We need a threaded port for a frame tube that doubles as a vacuum tank. One goes under the tube and takes a G1/4 drain plug. A second goes on its front face and takes a G1/4 vacuum switch. Both have 8 mm of male thread.

The tube is 30 mm wide underneath with 5 mm corner radii, has a 4 mm wall, and is drilled 12 mm at each port. The underside is 80 mm above the floor, and the plug's head adds 9 mm below your part. The joint must hold a vacuum of 0.8 bar for years; the only other load is a spanner. That makes 60 pieces a year.

A 4 mm tube wall is too thin for 8 mm of pipe thread, so the thread needs its own sleeve, welded on all round. I turn it from S235 bright bar, which welds easily.

The outside is 20 mm, exactly the flat between the tube's corner radii, so the sleeve sits square without any fitting. That leaves 3.4 mm of wall outside the G1/4 thread.

It is 14 mm long and threaded right through: 8 mm for the plug or switch and 6 mm to spare. Under the tube, the plug's head then ends 57 mm above the floor. Plain ends and one diameter let the same piece serve both places.

CAD program (CadQuery, mm):

```python
"""Drain socket."""

import cadquery as cq

G14_D = 13.157
DRAIN_D = 20
DRAIN_L = 14

# G1/4; a second one takes the tank's vacuum switch
socket = cq.Workplane("XY").circle(DRAIN_D / 2).circle(G14_D / 2).extrude(DRAIN_L)

result = socket
```
